Users of a vacuum pump take out its inlet screen to wash it, so whatever retains the screen must come out and go back by hand, without tools. The screen, 101.7 mm across and 0.5 mm thick, lies in a 102 mm recess with its top 8 mm behind the flange's sealing face; the recess wall has a groove 103.4 mm in diameter from 6 to 8 mm behind that face, and a centring ring takes the first 4.5 mm. The load is only the screen's weight, with the pump upright or on its side, in high vacuum, etch gas and 120 °C bakeout, for 1,200 pumps a year.

One open ring of spring wire does the whole job: it sits in the groove and shrinks when its ends are pinched. I bend it from 2 mm stainless 301, which is springy and needs no coating, then tumble and passivate it.

The wire fills the groove's height and lies directly on the screen. The ring is 103.4 mm outside, like the groove, so 0.7 mm of wire is caught along the arc. To leave the groove it must close to under 102 mm, which takes about π × 1.4 = 4.4 mm at the gap. Spread evenly, that bends the wire to only 190,000 × 1 × (1/50 − 1/50.7) = 52 MPa, so it springs back.

Both ends turn inward through a 6.5 mm radius and finish in 5.5 mm straight legs, which give the fingers something to pinch. The tips stand about 11 mm apart, more than the closing needs.

The model, in OpenSCAD:

```openscad
// Clip. The ring is centred on the z axis; z = 0 is the middle of the wire, 7 mm behind the flange's sealing face.

$fn = 96;

CLIP_WIRE = 2;
CLIP_R = 50.7;
CLIP_BEND = 6.5;
CLIP_LEG = 5.5;
CLIP_GAP = 20;
CLIP_HOOK = asin(CLIP_BEND / (CLIP_R - CLIP_BEND));  // arc of the ring that each hook takes
CLIP_TIP = (CLIP_R - CLIP_BEND) * cos(CLIP_HOOK) - CLIP_LEG;
CLIP_PATH = [CLIP_LEG, [CLIP_BEND, 90 + CLIP_HOOK], [CLIP_R, 360 - CLIP_GAP - 2 * CLIP_HOOK], [CLIP_BEND, 90 + CLIP_HOOK], CLIP_LEG];
ARC_STEP = 1.5;  // largest angle between two sections of an arc

// Each station of a path is [x, y, heading].
function along_line(p, length) =
    [p[0] + length * cos(p[2]), p[1] + length * sin(p[2]), p[2]];

function along_arc(p, r, angle) =
    [p[0] + r * (sin(p[2] + angle) - sin(p[2])),
     p[1] - r * (cos(p[2] + angle) - cos(p[2])),
     p[2] + angle];

// A centre line of straight lengths and arcs [radius, angle].
function flat_path(start, steps, i = 0) =
    i == len(steps) ? [start] :
    let (
        step = steps[i],
        n = is_list(step) ? ceil(step[1] / ARC_STEP) : 1,
        end = is_list(step) ? along_arc(start, step[0], step[1]) : along_line(start, step)
    )
    concat(
        [for (k = [0 : n - 1])
            k == 0 ? start : along_arc(start, step[0], step[1] * k / n)],
        flat_path(end, steps, i + 1)
    );

// Round wire of diameter d along a flat path.
module wire(path, d) {
    n = $fn;
    last = len(path) - 1;
    points = [
        for (p = path, i = [0 : n - 1])
            let (t = 360 * i / n, out = d / 2 * cos(t))
            [p[0] + out * sin(p[2]), p[1] - out * cos(p[2]), d / 2 * sin(t)]
    ];
    sides = [
        for (j = [0 : last - 1], i = [0 : n - 1])
            let (k = (i + 1) % n)
            [j * n + i, j * n + k, (j + 1) * n + k, (j + 1) * n + i]
    ];
    caps = [
        [for (i = [0 : n - 1]) n - 1 - i],
        [for (i = [0 : n - 1]) last * n + i]
    ];
    polyhedron(points = points, faces = concat(sides, caps), convexity = 4);
}

wire(flat_path([CLIP_TIP, 0, 0], CLIP_PATH), CLIP_WIRE);
```
